When a mower or its tractor is lifted, its castors must not drop out of their swivels. This part closes the top of a swivel and turns with the stem.

- Stem: Ø30, flat end, tapped M8, 16 deep.
- Below: a fixed plastic bearing flange, Ø50, whose top is 1 mm under the stem's end. That gap must remain with the screw tight.
- Screw: M8 × 25 countersunk, head Ø18, 90°.
- Load: the hanging castor, 40 N, and up to 400 N in a jolt.
- Rain, mud and brushing twigs from above.
- 240 a year.

The cap is a thick washer that sheds water. It is turned from 11SMnPb30 bar and zinc plated.

Its flat underside sits on the stem's end, so tightening the screw clamps steel to steel and leaves the 1 mm gap over the bearing untouched. At 52 mm across it overhangs the bearing flange by 1 mm all round. It catches the flange when the machine is lifted and carries drips past it.

The rim is 6 mm thick. A 44 mm crown rises to 14 mm, which leaves 11 mm of the 25 mm screw in the stem's thread. The 90° countersink centres the cap and lets the head lie flush. A 3 mm chamfer round the crown gives twigs no edge to hook on.

A jolt of 400 N is small for an M8 screw.

The part in FreeCAD (millimetres):

```python
"""Castor cap."""

import FreeCAD as App
import Part
from FreeCAD import Vector

CLEAR = {3: 3.4, 4: 4.5, 5: 5.5, 6: 6.6, 8: 9, 10: 11, 12: 13}
HEAD_D = 50
CAP_H = 14


def chamfered(profile):
    """A turned profile of (r, z) or (r, z, chamfer), with its chamfers cut."""
    out = []
    for before, here, after in zip([profile[-1], *profile], profile, [*profile[1:], profile[0]]):
        corner = Vector(here[0], 0, here[1])
        if len(here) > 2:
            for n in (before, after):
                out.append(corner + (Vector(n[0], 0, n[1]) - corner).normalize() * here[2])
        else:
            out.append(corner)
    return out


def half(profile):
    """The face that is revolved about z."""
    points = chamfered(profile)
    return Part.Face(Part.makePolygon(points + [points[0]]))


CASTOR_CAP = [(CLEAR[8] / 2, 0), (HEAD_D / 2 + 1, 0, 0.5), (HEAD_D / 2 + 1, 6, 1), (22, 6), (22, CAP_H, 3), (9, CAP_H), (CLEAR[8] / 2, CAP_H - 4.5)]

result = half(CASTOR_CAP).revolve(Vector(0, 0, 0), Vector(0, 0, 1), 360)
Part.show(result)
```
